- Removable cover for either end of a robot's pedestal.
- Datum: the outer face of the end tubes, the centreline and the floor. The frame is 640 mm wide over its legs.
- Four M6 standoffs end 19.5 mm outside the tubes. They sit 230 mm either side of the centreline, at heights of 195 and 665 mm.
- At one end a machine plate, 180 mm wide and 18 mm thick, lies on the tubes and must be covered.
- The deck's underside is at 695 mm.
- The panel should close the gap at both sides, keep its shape when leaned on, and come off with a hand tool for service.
- Solvent and paint mist, frequent wiping.
- 100 a year.

Standing on the standoffs, the panel's inside clears the 18 mm plate by 1.5 mm, so one shape serves both ends. That leaves an open gap at the sides, which two folded edges close.

Steel sheet DC01, 1.5 mm thick, is laser-cut and folded twice, with no tooling of its own. The panel is 640 mm wide, flush with the legs, and 515 mm high. Its top at 693 mm leaves 2 mm under the deck. The folded edges are 19.5 mm deep over the outside and stop 1.5 mm short of the tubes, so they don't rub the paint. They also stiffen the vertical sides; the longer top and bottom edges stay flat.

Four 6.6 mm holes take M6 screws with some play for a welded frame. Cut edges are broken before stove-enamelling, for hands and for the coating.

The model, in CadQuery:

```python
"""End panel. x runs across from the centreline, y up from the lower edge, which is 178 mm above the floor, and z inward from the panel's outer face; the tubes' outer face is at z = 21."""

import cadquery as cq

TUBE = 60
DECK_Z = 715
DECK_T = 20
LEG_Y = 290
FRAME_LOW, FRAME_TOP = 165, DECK_Z - DECK_T
RAIL_Z = (FRAME_LOW + TUBE / 2, FRAME_TOP - TUBE / 2)
PANEL_T = 1.5
END_Z, END_PITCH, STANDOFF, SHEET_R = (178, 693), 460, 18, 2
CLEARANCE = {3: 3.4, 4: 4.5, 5: 5.5, 6: 6.6, 8: 9, 10: 11, 12: 13.5}

END_HALF, END_DEPTH = LEG_Y + TUBE / 2, STANDOFF + PANEL_T
END_HEIGHT = END_Z[1] - END_Z[0]
END_PANEL_HOLES = [(x, z - END_Z[0]) for x in (-END_PITCH / 2, END_PITCH / 2) for z in RAIL_Z]

inside = (
    cq.Workplane("XY", origin=(0, 0, PANEL_T))
    .box(2 * (END_HALF - PANEL_T), END_HEIGHT, END_DEPTH, centered=(True, False, False))
    .edges("|Y and <Z")
    .fillet(SHEET_R)
)
holes = cq.Workplane("XY").pushPoints(END_PANEL_HOLES).circle(CLEARANCE[6] / 2).extrude(PANEL_T)

result = (
    cq.Workplane("XY")
    .box(2 * END_HALF, END_HEIGHT, END_DEPTH, centered=(True, False, False))
    .edges("|Y and <Z")
    .fillet(SHEET_R + PANEL_T)
    .cut(inside)
    .cut(holes)
)
```
